Design the charging contact at the tail of a robot vacuum. Two are used in each robot, so 100,000 are needed a year.

- It is pressed from outside into a plastic holder 13 mm deep. The bore is 2.48 mm over the outer 3 mm and at least 2.8 mm behind that.
- A lead is soldered to its inner end, which must stand clear of the holder.
- A sprung contact in the charging station touches its outer end with up to 6 N, and wipes over it at every docking.
- The neighbouring pin is 9.5 mm away, centre to centre, at 15 V.
- Current is below 1 A.
- The contact face must stay bright in household air for years.

A headed pin gives a broad target outside and a stop against the holder. Brass conducts and solders well and is soft enough to cold head in one blow, with hardly any waste. Nickel plating keeps the face bright and resists the wiping.

The head is 4.6 mm across and 1.6 mm high. It leaves 4.9 mm of air to its neighbour. A bevel round its face lets the station's contact slide on without catching.

The shank is 2.5 mm, a light press fit in the 2.48 mm part of the bore.  The station's push drives the head onto the holder, so the fit has only to resist pulling.

The shank is 18 mm long, so 5 mm stands out behind the holder for the solder joint. Its end is bevelled to enter the bore.

CAD program (CadQuery, mm):

```python
"""Contact pin."""

import cadquery as cq

CONTACT_LONG = 13

CONTACT_D = 2.5
CONTACT_HEAD = (4.6, 1.6)
CONTACT_LINE = [(0, -CONTACT_LONG - 5), (CONTACT_D / 2 - 0.3, -CONTACT_LONG - 5), (CONTACT_D / 2, -CONTACT_LONG - 4.7), (CONTACT_D / 2, 0), (CONTACT_HEAD[0] / 2, 0), (CONTACT_HEAD[0] / 2, CONTACT_HEAD[1] - 0.8),
                (CONTACT_HEAD[0] / 2 - 0.9, CONTACT_HEAD[1]), (0, CONTACT_HEAD[1])]

result = cq.Workplane("XZ").polyline(CONTACT_LINE).close().revolve(360, (0, 0), (0, 1))
```
